- One robot wrist has four of these, at both ends of the gear trains in its two fork legs: 1,600 a year.
- Sits on a 17 mm shaft with a 5 × 5 × 16 key. Datum: the face that it is held against, in three places a 6203 bearing's inner ring, about 24 mm across, in the fourth a 45 mm shoulder of the shaft. A 1 mm shim and a circlip follow at 22 mm.
- The bearing's housing surrounds the shaft with a 40 mm bore up to 9 mm, and ends there in an 85 mm flange. The flange's screws, on a 72 mm circle, must be reachable in service.
- Meshes with idlers of module 2 whose teeth lie from 10 to 22 mm: 56 teeth at 92 mm centres in one leg, 50 teeth at 86 mm in the other.
- Peak torque 13.3 N m; about 4,200 rpm at most; runs in oil.

Both centre distances lead to the same wheel: 92 − 56 = 36 and 86 − 50 = 36 teeth at module 2. One gear therefore serves all four places.

The peak force at the teeth is 13.3 / 0.036 = 370 N, light for teeth 12 mm wide. Wear over years of reversing matters more, so I use 16MnCr5, hobbed, case-hardened and superfinished on the flanks. The bore is ground afterwards, true to the teeth.

A 29 mm hub reaches into the housing's 40 mm bore. Its last 1.5 mm is turned down to 25 mm, so that it presses on the inner ring and stays clear of the outer one. The whole gear is 22 mm long and fills the space up to the shim.

With its 76 mm tip diameter the gear hides the flange's screws. Two M5 threads on a 48 mm circle let a puller draw it off.

The part in CadQuery (millimetres):

```python
"""Leg gear. z = 0 is the outer face, at the shim; the brief's datum is the hub's end at z = 22, and z rises toward it."""

import math
import cadquery as cq

LEAD = 0.5  # lead-in chamfer
KEY_W = 5
KEY_RISE = 2  # a key's height over its shaft
KEY_PLAY = 0.3


def polar(r, angle):
    return r * math.cos(math.radians(angle)), r * math.sin(math.radians(angle))


MODULE, FACE_W, BACKLASH = 2, 12, 0.08
LEG_TEETH = 36
JOURNAL = 17
GEAR_HUB_Y = 88
GEAR_Y = 98
GEAR_END = GEAR_Y + FACE_W
LENGTH = GEAR_END - GEAR_HUB_Y
HUB_D, HUB_END_D = 29, 25
HUB_STEP = LENGTH - 1.5


def turned(profile):
    """Revolves the corners (radius, z) about the z axis."""
    return cq.Workplane("XZ").polyline(profile).close().revolve(360, (0, 0, 0), (0, 1, 0))


PRESSURE = math.radians(20)


def involute(r, pitch_r):
    """How far an involute has turned at radius r, from where it crosses the pitch circle, in radians."""
    a = math.acos(min(1, pitch_r * math.cos(PRESSURE) / r))
    return math.tan(a) - a - math.tan(PRESSURE) + PRESSURE


def spur_outline(teeth, module=MODULE, backlash=BACKLASH, addendum=1):
    pitch_r = module * teeth / 2
    root, tip = pitch_r - 1.25 * module, pitch_r + addendum * module
    foot = max(root, pitch_r * math.cos(PRESSURE))

    def flank(k, side, r):
        return polar(r, 360 * k / teeth + side * math.degrees((math.pi * module / 2 - backlash) / 2 / pitch_r - involute(r, pitch_r)))

    outline = cq.Workplane("XY").moveTo(*flank(0, -1, root))
    for k in range(teeth):
        if foot > root:
            outline = outline.lineTo(*flank(k, -1, foot))
        outline = (
            outline
            .threePointArc(flank(k, -1, pitch_r), flank(k, -1, tip))
            .threePointArc(polar(tip, 360 * k / teeth), flank(k, 1, tip))
            .threePointArc(flank(k, 1, pitch_r), flank(k, 1, foot))
        )
        if foot > root:
            outline = outline.lineTo(*flank(k, 1, root))
        outline = outline.threePointArc(polar(root, 360 * (k + 0.5) / teeth), flank(k + 1, -1, root))
    return outline.close()


PULLER_D, PULLER_M = 48, 5  # the gear hides the screws in the flange of the bearing's housing, and is drawn off by these threads

hub = turned([
    (0, FACE_W),
    (HUB_D / 2, FACE_W),
    (HUB_D / 2, HUB_STEP),
    (HUB_END_D / 2, HUB_STEP),
    (HUB_END_D / 2, LENGTH - LEAD),
    (HUB_END_D / 2 - LEAD, LENGTH),
    (0, LENGTH),
])
bore = turned([
    (0, 0),
    (JOURNAL / 2 + LEAD, 0),
    (JOURNAL / 2, LEAD),
    (JOURNAL / 2, LENGTH - LEAD),
    (JOURNAL / 2 + LEAD, LENGTH),
    (0, LENGTH),
])
keyway = cq.Workplane("XY").box(JOURNAL / 2 + KEY_RISE + KEY_PLAY, KEY_W, LENGTH, centered=(False, True, False))
puller_holes = (
    cq.Workplane("XY")
    .pushPoints([(0, PULLER_D / 2), (0, -PULLER_D / 2)])
    .circle(PULLER_M / 2)
    .extrude(FACE_W)
)

result = (
    spur_outline(LEG_TEETH)
    .extrude(FACE_W)
    .union(hub)
    .cut(bore)
    .cut(keyway)
    .cut(puller_holes)
)
```
